Design the female contact for a flat blade of 6.3 x 0.8 mm with a detent hole in its middle. A plug-in protector brings the blade down from above; the contact passes 8 A to a circuit board. At eight sockets of six contacts we use 240,000 a year.

Datum: board top z = 0, blade centred on x = 0 (its width) and y = 0 (its thickness).

- Housing chamber: 9.5 mm in x, 5.1 mm in y, ceiling at z = 20. Ribs stand in it beyond |x| = 3.25, within |y| = 0.6, from z = 12 up.
- Seat in the housing: a slot 10.14 x 0.54 mm at y = −1.5, from z = 0 to 4, open below.
- Board: 1.6 mm thick, plated slots 2.3 x 1 mm at x = ±3.6, y = −1.5. Other copper may run on its top between them.

The contact is pushed into the housing from below, then soldered. Blades may arrive slightly off centre. Air is 0 to 50 °C.

The contact has to grip for years and carry current, so I blank it from 0.6 mm phosphor bronze, form it on a multi-slide and tin it.

A U of two leaves, 4.2 mm wide, takes the blade between its faces. That width bridges the detent hole. The leaves stand 0.15 mm apart, so a 0.8 mm blade spreads them by 0.65 mm; I estimate 13 N a leaf, to be tested. Lips flared at 30° lead the blade in. Bends have an inner radius of 1.2 mm, two thicknesses.

The U hangs between two long legs, so it can sway toward an off-centre blade. The legs are 1.7 mm wide: 8 A / (2 × 1.7 × 0.6) = 3.9 A/mm². At the seat the part is 10.2 mm wide, with 0.2 mm barbs that bite into the housing. Its shoulders stop 0.8 mm above the board, clear of other copper, and the tails reach 1.9 mm beyond it for solder.

The part in FreeCAD (millimetres):

```python
"""Socket contact. A U of two leaves, which the blade spreads with its faces; it sways on two legs whose barbs bite into the seat."""

import FreeCAD as App
import Part
from FreeCAD import Vector
from math import copysign, cos, radians, sin, tan

TAIL, STAND_OFF = 3.5, 0.8  # solder tails below and their shoulders above the board's top
FORK_T, FORK_R, FORK_W, FORK_SEAT, BARB = 0.6, 1.2, 10.2, 4, 0.2
LEAF_W, LEAF_GAP, LEAF_TOP, LEAF_ROOT, LIP_L = 4.2, 0.15, 19.4, 2.6, 1
LEAF_SLANT, LIP_SLANT = 20, 30  # degrees
LEG_X, LEG_W, FORK_MID = 3.6, 1.7, FORK_R + FORK_T / 2
LEAF, LIP = radians(LEAF_SLANT), radians(LIP_SLANT)
LEAF_L = (FORK_R - LEAF_GAP / 2 - 2 * FORK_MID * (1 - cos(LEAF))) / sin(LEAF)
LIP_END = (-(LEAF_GAP + FORK_T) / 2 - FORK_MID * (1 - cos(LIP)) - LIP_L * sin(LIP), LEAF_TOP)
FORK_Z = LEAF_TOP - LIP_L * cos(LIP) - FORK_MID * (sin(LIP) + 2 * sin(LEAF)) - LEAF_L * cos(LEAF) - LEAF_ROOT
FORK_PATH = [(LIP_L, -LIP_SLANT - LEAF_SLANT), (LEAF_L, LEAF_SLANT), (LEAF_ROOT, 180), (LEAF_ROOT, LEAF_SLANT), (LEAF_L, -LIP_SLANT - LEAF_SLANT), (LIP_L, 0)]
FORK_LEG = [
    (LEAF_W / 2, FORK_Z + 0.3, 0), (LEG_X - LEG_W / 2, FORK_Z + 0.3, 0.3), (LEG_X - LEG_W / 2, -TAIL, 0.5), (LEG_X + LEG_W / 2, -TAIL, 0.5),  # slit and tail
    (LEG_X + LEG_W / 2, STAND_OFF, 0.3), (FORK_W / 2, STAND_OFF, 0), (FORK_W / 2, 2, 0), (FORK_W / 2 + BARB, 2, 0), (FORK_W / 2, 2.8, 0),  # barb
    (FORK_W / 2, FORK_SEAT, 0), (LEG_X + LEG_W / 2, FORK_SEAT, 0), (LEG_X + LEG_W / 2, FORK_Z + LEAF_ROOT - 0.3, 0.8), (LEAF_W / 2, FORK_Z + LEAF_ROOT - 0.3, 0)]


def outline(corners, y):
    """A face across Y from its corners (x, z, radius)."""
    points = [Vector(x, y, z) for x, z, radius in corners]
    edges, ends = [], []
    for i, (x, z, radius) in enumerate(corners):
        corner = points[i]
        start = end = corner
        if radius:
            back = (points[i - 1] - corner).normalize()
            ahead = (points[(i + 1) % len(points)] - corner).normalize()
            half = back.getAngle(ahead) / 2
            start = corner + back * (radius / tan(half))
            end = corner + ahead * (radius / tan(half))
            middle = corner + (back + ahead).normalize() * (radius / sin(half) - radius)
        if ends:
            edges.append(Part.makeLine(ends[-1], start))
        if radius:
            edges.append(Part.Arc(start, middle, end).toShape())
        ends += [start, end]
    edges.append(Part.makeLine(ends[-1], ends[0]))
    return Part.Face(Part.Wire(edges))


def left_of(heading):
    """The direction square to a heading in the YZ plane, on its left."""
    return Vector(0, -sin(radians(heading)), cos(radians(heading)))


def bent_strip(start, heading, path, radius, thickness):
    """The side view of a strip whose middle line runs straight and turns left, step by step."""
    half = thickness / 2
    side = left_of(heading) * half
    there, back = [Part.makeLine(start + side, start - side)], []  # along the right side, then back along the left
    for straight, turn in path:
        side = left_of(heading) * half
        end = start + left_of(heading - 90) * straight
        there.append(Part.makeLine(start - side, end - side))
        back = [Part.makeLine(end + side, start + side)] + back
        start = end
        if turn:
            bend = copysign(radius + half, turn)
            centre = end + left_of(heading) * bend
            first, middle, last = [left_of(heading + part * turn) for part in (0, 0.5, 1)]
            right, left = bend + half, bend - half
            there.append(Part.Arc(centre - first * right, centre - middle * right, centre - last * right).toShape())
            back = [Part.Arc(centre - last * left, centre - middle * left, centre - first * left).toShape()] + back
            heading += turn
            start = centre - last * bend
    side = left_of(heading) * half
    there.append(Part.makeLine(start - side, start + side))
    return Part.Face(Part.Wire(there + back))


strip = bent_strip(Vector(-LEAF_W / 2, *LIP_END), LIP_SLANT - 90, FORK_PATH, FORK_R, FORK_T).extrude(Vector(LEAF_W, 0, 0))
leg = outline(FORK_LEG, -FORK_MID - FORK_T / 2).extrude(Vector(0, FORK_T, 0))
fork = strip.multiFuse([leg, leg.mirror(Vector(0, 0, 0), Vector(1, 0, 0))]).removeSplitter()

result = fork
Part.show(result)
```
